The ring core of this measuring transformer loses accuracy if anything squeezes it. Design the insulating case that goes round it before winding.

Taking the core's centre as datum, the core is 49.7 mm inside, 55.3 outside and 25 long. Fifty turns of three 0.8 mm enamelled wires are pulled tight over your part, so it must carry that pull and give the wire no sharp edge. The finished case has to stay within a bore of 47.4 mm, an outside of 57.4 and a length of 27. It works between -10 °C and about 55 °C, in air that may be damp. There are 50,000 cores a year.

Two identical cups meet rim to rim at the core's mid-plane, so one mould makes the whole case. They are flame-retardant PBT, with walls of 0.65 to stay inside the room.

Each wall has 0.6 degree of draft, so the cup narrows toward its floor, and that is where it could pinch. I leave 0.3 mm outside the core and 0.35 in its bore at the rim, which become 0.17 and 0.22 at the floor. Cooling by 30 K shrinks the outer wall's radius by about 0.1, so the core stays free. The bore has the larger gap because a warm cup grows toward it: 35 K moves the inner wall by about 0.1 too, which the gap allows. I chose PBT because it hardly swells in damp air. Nylon does: on the inner wall's radius of 24.6, damp air can add about 1 %, or 0.25, and warming by 35 K another 0.07. A nylon wall would then move 0.32 into a gap of 0.22 at the floor and squeeze the core by about 0.1. There is 0.2 at each end.

The outer corners have a radius of 0.85, about one wire's thickness, which is kind to the enamel.

The part in build123d (millimetres):

```python
"""Core cup. Two of these meet rim to rim round the core; they bear the winding's pull and keep the wire off the ribbon's edges."""

from build123d import *

CORE_ID, CORE_OD, CORE_H, CORE_PLAY = 49.7, 55.3, 25, 0.2
CUP_T, CUP_R, CUP_DRAFT, CUP_SWELL = 0.65, 0.2, 0.6, 0.05  # warm, a cup grows toward the core's bore; PBT, as damp nylon would pinch the core
RIM_PLAY = 0.3  # a cup narrows toward its floor and shrinks in the cold, and must not pinch the core
LAYER = 0.9
WRAP_T = 0.1
COIL_BUILD = CUP_T + LAYER + WRAP_T
COIL_R, BORE_R = CORE_OD / 2 + RIM_PLAY + COIL_BUILD, CORE_ID / 2 - CUP_SWELL - RIM_PLAY - COIL_BUILD
STANDING = (Align.CENTER, Align.MIN)
inner = 0
outer = CUP_T

width, depth = COIL_R - BORE_R - 2 * COIL_BUILD, CORE_H / 2 + CORE_PLAY
with BuildPart() as layer:
    for grow, mode in ((outer, Mode.ADD), (inner, Mode.SUBTRACT)):
        with BuildSketch(Plane.XZ), Locations(((COIL_R + BORE_R) / 2, 0)):
            Trapezoid(width + 2 * grow, depth + grow, 90 - CUP_DRAFT, align=STANDING)
            fillet(vertices().group_by(Axis.Y)[-1], CUP_R + grow)
        revolve(axis=Axis.Z, mode=mode)

result = layer.part
```
